In a torch lifter, a gear motor sits above the ball bearing that carries the lead screw. A ring between them must centre the motor and hold the bearing down.

Datum: the bearing's upper face, heights upward, mm.
- The plate's bore round bearing and ring is 22 mm.
- The bearing's fixed outer ring has its face between 18.5 and 22 mm diameter. Inside that, down to 13.9 mm, the fixed part is sunk by 0.3 mm and must not be pressed on. The inner ring, 13.8 mm in diameter, turns.
- A turning flange, 13 mm in diameter, stands 1.5 mm up from the bearing.
- The motor's face lies at height 7. Its centring boss, 12 mm in diameter, reaches 5 mm down from there.
- Upward thrust is 270 N at worst, when the torch is driven onto a plate.
- The motor must come off for repair without pulling the bearing.
- 300 a year are needed.

Concentricity is the point of this ring: its outside locates in the plate and its bore locates the motor. Both are turned in one chucking from free-cutting steel, then blackened.

The outside is 21.94 mm, a sliding fit in the 22 mm bore, so the ring lifts out by hand. The pilot bore is 12.1 mm for the 12 mm boss.

The ring is 7 mm high and fills the space from bearing to motor face. Its lower 2 mm is relieved to 19 mm diameter. It therefore presses only on the fixed outer ring, and clears the turning flange by 0.5 mm in height.

The outer edges have 0.4 mm chamfers to help it enter. That leaves a contact band from 19 to 21.1 mm, about 67 mm². The 270 N thrust gives 4 MPa there, which the steel carries easily.

The model, in CadQuery:

```python
"""Bearing ring. Centres the motor, whose face holds it down on the bearing's outer ring."""

import cadquery as cq

TOP_T = 15
BEARING_D = 22
BEARING_W = 6
LIP_T = 2
LIP_BORE = 19
CLAMP_RING_H = TOP_T - LIP_T - BEARING_W
GEARMOTOR_BOSS = 12
GEARMOTOR_PILOT = 5
LEAD_IN = 0.4
CLAMP_RING_D = BEARING_D - 0.06
PILOT_BORE = GEARMOTOR_BOSS + 0.1

result = (
    cq.Workplane("XY")
    .circle(CLAMP_RING_D / 2)
    .extrude(CLAMP_RING_H)
    .edges("%CIRCLE")
    .chamfer(LEAD_IN)
    .faces("<Z")
    .workplane()
    .cboreHole(PILOT_BORE, LIP_BORE, CLAMP_RING_H - GEARMOTOR_PILOT)
)
```
